Needed: the cover for the right front quarter of a demolition robot's body, 50 a year. Coordinates are x forward of the turning axis, y right of the centre plane and z above the floor, in mm. It joins the side wall (y = 350) along x = 313 from z = 348 to 775, then that wall's upper edge through (288, 350, 795) and (257, 324, 820) to (257, 295, 820). From there it follows a ledge back to x = -20, and a rear step that leans from there to x = -61 at z = 850. Inboard it ends at y = 70, beside a wall 847 high at its top. A breather inside reaches z = 816 at y = 183. The front carries a fan of 146 bore with M4 screws on a 138 square at (y 207, z 520), and a lamp at (y 262, z 662) with M4 screws 70 apart and a cable. Rubble, spray and dust fall on it.

The neighbours fix the rim, so what remains is how to fold it. Front, sloping brow, top and outer flank come from one blank of 2 mm DC01 with three straight bends of 51, 39 and 39 degrees, all at 2 mm inside radius. Only the corner between brow and flank stays open as a seam, which the welder closes and dresses.

The top lies at z = 850. Its underside clears the inner wall by 1 mm and the breather by 32 mm. The brow leans back, so rubble slides off.

The front stays flat for the fan: a 146 mm opening with four 4.5 mm holes. The lamp gets two more and a 12 mm hole for its cable. Outer edges are broken by 0.3 mm for hands and for the powder coat.

The part in CadQuery (millimetres):

```python
"""Hood right. Here y runs to the left of the centre plane, so the hood lies at negative y."""

import math
import cadquery as cq

CLEAR = {3: 3.4, 4: 4.5, 5: 5.5, 6: 6.6, 8: 9, 10: 11, 12: 13.5, 16: 17.5}
EDGE_BREAK = 0.3  # on the cut edges that a hand meets; where it is milled or tumbled it is not drawn
SIDES = (-1, 1)  # right, left


def corners(x, y, at=(0, 0)):
    return [(at[0] + i * x, at[1] + j * y) for i in SIDES for j in SIDES]


def edges_of(loop):
    return list(zip(loop, loop[1:] + loop[:1]))


def normal_of(loop):
    return sum((cq.Vector(a).cross(cq.Vector(b)) for a, b in edges_of(loop)), cq.Vector()).normalized()


def folded(skin, bends, t, r, edge_break=0):
    """Sheet metal under the facets of a skin (corners anticlockwise from outside): the listed pairs are bent, and where other facets meet, a corner seam is left.
    edge_break: the chamfer round the outer face."""
    joined = {frozenset(pair) for pair in bends}
    solids, lines = [], {}
    for name in dict.fromkeys(sum(bends, ())):
        loop, normal, rim = skin[name], normal_of(skin[name]), []
        for a, b in edges_of(loop):
            way, back, angle = (cq.Vector(b) - cq.Vector(a)).normalized(), 0, 0
            other = next((n for n in skin if (b, a) in edges_of(skin[n])), None)
            if other:
                other_normal = normal_of(skin[other])
                angle = math.atan2(normal.cross(other_normal).dot(way), normal.dot(other_normal))
                depth = t * (angle > 0)
                if frozenset((name, other)) in joined:
                    back = (depth + r) * math.tan(abs(angle) / 2)
                else:
                    back = depth * math.tan(abs(angle) / 2) + 0.1
            rim.append((cq.Vector(a), way, normal.cross(way), back, other, angle))

        ends = []
        for (_, _, inward_0, back_0, *_), (corner, _, inward, back, *_) in zip(rim[-1:] + rim, rim):
            c = inward_0.dot(inward)
            if c > 0.9999:
                ends.append((corner + inward_0 * back_0, corner + inward * back))
            else:
                meet = corner + (inward_0 * (back_0 - c * back) + inward * (back - c * back_0)) * (1 / (1 - c * c))
                ends.append((meet, meet))
        for (_, start), (end, _), (_, way, _, _, other, angle) in zip(ends, ends[1:] + ends[:1], rim):
            lines[name, other] = start, end, way, angle

        points = [p for pair in ends for p in (pair if (pair[0] - pair[1]).Length > 1e-6 else pair[:1])]
        outline = cq.Wire.makePolygon(points, close=True)
        facet = cq.Workplane(obj=cq.Solid.extrudeLinear(outline, [], normal * -t))
        if edge_break:
            middles = [
                cq.Vertex.makeVertex(*((lines[name, other][0] + lines[name, other][1]) * 0.5).toTuple())
                for other in skin
                if frozenset((name, other)) in joined
            ]
            facet = (
                facet.faces(cq.selectors.DirectionMinMaxSelector(normal))
                .edges()
                .filter(lambda e: e.Length() > 2 * t and all(e.distance(p) > 0.01 for p in middles))
                .chamfer(edge_break)
            )
        solids.append(facet.val())

    for first, second in bends:
        start, end, way, angle = lines[first, second]
        far, near = ((p - start).dot(way) for p in lines[second, first][:2])
        a, b = start + way * max(0, near), start + way * min((end - start).Length, far)
        normal = normal_of(skin[first])
        section = cq.Wire.makePolygon([a, b, b - normal * t, a - normal * t], close=True)
        centre, turn = (a - normal * (r + t), way) if angle > 0 else (a + normal * r, way * -1)
        solids.append(cq.Solid.revolve(section, [], abs(math.degrees(angle)), centre, centre + turn))
    return cq.Workplane(obj=solids[0].fuse(*solids[1:], tol=1e-5).clean())


DECK_Z = 348
KICK_X = -211
CHANNEL_Y = 70
SHELL_T, SHELL_R = 2, 2
BODY_Y, BODY_FRONT, BODY_REAR, BODY_REAR_LOW = 350, 313, -398, 388
EAVE_Z, BROW_Z, LEDGE_Z, HOOD_Z, ROOF_Z = 795, 775, 820, 850, 878
HOOD_Y, HOOD_FOOT_Y = 258, 295
STEP_X, CREASE_X = -100, -150
GRILLE_AT = (207, 520)
FAN_BORE = 146
FAN_SCREWS = corners(69, 69)
LAMP_AT, LAMP_SCREWS, CABLE_HOLE = (262, 662), [(-35, 0), (35, 0)], 12


def chamfer_y(z):
    return BODY_Y - (z - EAVE_Z) * math.tan(math.radians(46))


def brow_x(z):
    return BODY_FRONT - (z - BROW_Z) * math.tan(math.radians(51))


def step_x(z):
    return STEP_X + (ROOF_Z - z) * math.tan(math.radians(54))


def shell_skin():
    roof_y, ledge_y = -chamfer_y(ROOF_Z), -chamfer_y(LEDGE_Z)
    low_rear, low_kick, low_front = (BODY_REAR, -BODY_Y, BODY_REAR_LOW), (KICK_X, -BODY_Y, DECK_Z), (BODY_FRONT, -BODY_Y, DECK_Z)
    brow_out, brow_in, low_in = (BODY_FRONT, -BODY_Y, BROW_Z), (BODY_FRONT, -CHANNEL_Y, BROW_Z), (BODY_FRONT, -CHANNEL_Y, DECK_Z)
    eave_front, eave_mid, eave_rear = ((x, -BODY_Y, EAVE_Z) for x in (brow_x(EAVE_Z), CREASE_X + 5, BODY_REAR))
    ledge_front, ledge_rear = ((x, ledge_y, LEDGE_Z) for x in (brow_x(LEDGE_Z), step_x(LEDGE_Z)))
    foot_front, foot_rear = ((x, -HOOD_FOOT_Y, LEDGE_Z) for x in (brow_x(LEDGE_Z), step_x(LEDGE_Z)))
    hood_front, hood_rear = ((x, -HOOD_Y, HOOD_Z) for x in (brow_x(HOOD_Z), step_x(HOOD_Z)))
    inner_front, inner_rear = ((x, -CHANNEL_Y, HOOD_Z) for x in (brow_x(HOOD_Z), step_x(HOOD_Z)))
    roof_mid, roof_front = ((x, roof_y, ROOF_Z) for x in (CREASE_X, STEP_X))
    roof_in = (STEP_X, -CHANNEL_Y, ROOF_Z)
    return {
        "right side": [low_rear, low_kick, low_front, brow_out, eave_front, eave_mid, eave_rear],
        "right chamfer": [eave_mid, eave_front, ledge_front, ledge_rear, roof_front, roof_mid],
        "right ledge": [ledge_rear, ledge_front, foot_front, foot_rear],
        "right hood side": [foot_rear, foot_front, hood_front, hood_rear],
        "right hood top": [hood_rear, hood_front, inner_front, inner_rear],
        "right brow": [brow_out, brow_in, inner_front, hood_front, foot_front, ledge_front, eave_front],
        "right front": [low_front, low_in, brow_in, brow_out],
        "right step": [roof_in, roof_front, ledge_rear, foot_rear, hood_rear, inner_rear],
    }


SHELL = shell_skin()


def front_seat(side, at):
    return cq.Workplane("YZ", origin=(BODY_FRONT, side * at[0], at[1]))


hood = folded(
    SHELL,
    [("right front", "right brow"), ("right brow", "right hood top"), ("right hood top", "right hood side")],
    SHELL_T,
    SHELL_R,
    edge_break=EDGE_BREAK,
)
hood = (
    hood.copyWorkplane(front_seat(-1, GRILLE_AT))
    .circle(FAN_BORE / 2)
    .pushPoints(FAN_SCREWS)
    .circle(CLEAR[4] / 2)
    .cutBlind(-SHELL_T)
)
hood = (
    hood.copyWorkplane(front_seat(-1, LAMP_AT))
    .circle(CABLE_HOLE / 2)
    .pushPoints(LAMP_SCREWS)
    .circle(CLEAR[4] / 2)
    .cutBlind(-SHELL_T)
)

result = hood
```
